The first gear of a servo's train sits on the motor's 1.5 mm shaft, which turns at up to 22,500 rpm and gives 23 mN·m when stalled. From the motor's front face, the shaft has a flat 0.55 mm off its axis between 3 and 4.4 mm, and the end of that flat can serve as a stop. The mating steel wheel has 51 teeth, module 0.3, 20°, shift -0.5, stands 9.15 mm away and is 1 mm wide, from 3.25 to 4.25; the gear turns in a 4.2 mm hole that closes at 4.8, is greased, and is needed 10,000 times a year.

The distance and the wheel leave ten teeth, few enough to be undercut at 20° unless they are shifted by at least 0.42. A shift of +0.45 avoids that and puts the root circle at 2.52 mm, which leaves 0.5 mm of metal over the bore. The tips are turned down slightly to 3.81 mm and clear the hole by about 0.2.

The tooth force is only 23 / 1.5 = 15 N, so free-cutting brass will do. It is turned from bar, broached and hobbed, with no hardening.

The D-shaped bore drives on the shaft's flat. It is 0.02 mm larger than the shaft, which leaves a film of retaining compound to hold the pinion on. At 1.4 mm the pinion is as long as the flat and overlaps the wheel on both sides, so small height errors cost no tooth contact.

CAD program (CadQuery, mm):

```python
"""Motor pinion. Driven by the flat of the motor's shaft. Origin on the axis, in the end towards the motor, 3 from the motor's front face"""

import math
import cadquery as cq

PRESSURE_ANGLE, BACKLASH = 20, 0.05  # the backlash is a share of the module, off each gear's teeth


class Gear:
    def __init__(self, module, teeth, shift, width, topping=0, backlash=BACKLASH):
        self.module = module
        self.teeth = teeth
        self.shift = shift
        self.width = width
        self.topping = topping
        self.backlash = backlash


MOTOR_PINION = Gear(0.3, 10, 0.45, 1.4, 0.1)
MOTOR_SHAFT_D = 1.5
MOTOR_FLAT = 0.55
PINION_PLAY = 0.02


def tip_d(gear):
    return gear.module * (gear.teeth + 2 + 2 * gear.shift - 2 * gear.topping)


def root_d(gear):
    return gear.module * (gear.teeth - 2.5 + 2 * gear.shift)


def flank(gear, outside_d):
    """Three points (radius, angle from the tooth's middle) of the involute, from its foot to the tip."""
    pressure = math.radians(PRESSURE_ANGLE)
    base_r = gear.module * gear.teeth / 2 * math.cos(pressure)
    half = (math.pi / 2 + 2 * gear.shift * math.tan(pressure) - gear.backlash) / gear.teeth + math.tan(pressure) - pressure
    foot_r = max(base_r, root_d(gear) / 2)
    radii = (foot_r, (foot_r + outside_d / 2) / 2, outside_d / 2)
    return [(r, half - math.tan(math.acos(base_r / r)) + math.acos(base_r / r)) for r in radii]


def teeth(gear):
    """The outline of a spur gear with a tooth on +x."""
    root_r, pitch = root_d(gear) / 2, 2 * math.pi / gear.teeth
    (foot_r, foot_a), (mid_r, mid_a), (tip_r, tip_a) = flank(gear, tip_d(gear))
    at = lambda r, a: (r * math.cos(a), r * math.sin(a))
    outline = cq.Workplane("XY").moveTo(*at(root_r, -foot_a))
    for k in range(gear.teeth):
        middle = k * pitch
        if foot_r > root_r:
            outline = outline.lineTo(*at(foot_r, middle - foot_a))
        outline = (
            outline.threePointArc(at(mid_r, middle - mid_a), at(tip_r, middle - tip_a))
            .threePointArc(at(tip_r, middle), at(tip_r, middle + tip_a))
            .threePointArc(at(mid_r, middle + mid_a), at(foot_r, middle + foot_a))
        )
        if foot_r > root_r:
            outline = outline.lineTo(*at(root_r, middle + foot_a))
        outline = outline.threePointArc(at(root_r, middle + pitch / 2), at(root_r, middle + pitch - foot_a))
    return outline.close()


def flatted(diameter, flat):
    """A D section, its flat at that distance from the axis."""
    r = diameter / 2
    y = math.sqrt(r**2 - flat**2)
    return cq.Workplane("XY").moveTo(flat, y).threePointArc((-r, 0), (flat, -y)).close()


bore = flatted(MOTOR_SHAFT_D + PINION_PLAY, MOTOR_FLAT + PINION_PLAY / 2).extrude(MOTOR_PINION.width)
result = teeth(MOTOR_PINION).extrude(MOTOR_PINION.width).cut(bore)
```
